We need a small ring that joins two straps over a patient's instep. One strap is folded and sewn round its lower side for good. The other passes round the upper side and back onto itself, and the patient pulls it tight by hand.

- Both straps are 30 mm wide and 1.5 mm thick.
- Highest pull between them: 110 N.
- For fitting, the ring goes flat through a slot in a 2 mm steel plate, with the sewn strap already folded round it. The slot is 41.5 mm long and 6.5 mm wide, with round ends.
- It lies close to the skin, gets sweaty and is wiped with disinfectant.

2,000 a year.

The slot sets the wire. Folded webbing adds 1.5 mm on each face, so a 3 mm wire makes 6 mm and passes the 6.5 mm slot. Over its ends the loop measures 40 mm, against 41.5 mm.

I bend it as a rounded rectangle from 301 stainless spring wire, which stands sweat without plating. Inside it is 34 × 14 mm, so a 30 mm strap passes between the end bars with 2 mm to spare at each edge, and fingers can feed it through. The corners are bent to 6 mm at the wire's middle. That leaves 25 mm of each long side straight, so a tight strap rides onto the bends with the outer 2.5 mm at each edge and curls up there by 0.8 mm, which soft webbing allows.

The ends butt in the middle of the lower side with a 0.4 mm gap. The sewn fold covers them, so no weld is needed. Each half of that side is then a cantilever: 55 N acting 11 mm from the end bar gives 605 N·mm, and 605 / 2.65 mm³ = 228 MPa, low for spring wire. Tumbling takes the burrs off the cut ends.

The model, in CadQuery:

```python
"""Instep loop."""

import cadquery as cq

LOOP_WIRE = 3
LOOP_PITCH = 17
LOOP_R = 6
LOOP_GAP = 0.4
FOOT_STRAPS = {"instep": dict(width=30, at=-40, pad=-37, slot=(65.5, -32)), "forefoot": dict(width=38, at=23, pad=35, slot=(124, -44.5))}


def loop_size(strap):
    return strap["width"] + LOOP_WIRE + 4, LOOP_PITCH


strap = FOOT_STRAPS["instep"]

length, pitch = loop_size(strap)
x, y = length / 2 - LOOP_R, pitch / 2 - LOOP_R
path = (
    cq.Workplane("XY")
    .moveTo(LOOP_GAP / 2, -pitch / 2)
    .lineTo(x, -pitch / 2)
    .tangentArcPoint((LOOP_R, LOOP_R))
    .lineTo(length / 2, y)
    .tangentArcPoint((-LOOP_R, LOOP_R))
    .lineTo(-x, pitch / 2)
    .tangentArcPoint((-LOOP_R, -LOOP_R))
    .lineTo(-length / 2, -y)
    .tangentArcPoint((LOOP_R, -LOOP_R))
    .lineTo(-LOOP_GAP / 2, -pitch / 2)
    .wire()
)
loop = (
    cq.Workplane("YZ", origin=(LOOP_GAP / 2, -pitch / 2, 0))
    .circle(LOOP_WIRE / 2)
    .sweep(path)
)

result = loop
```
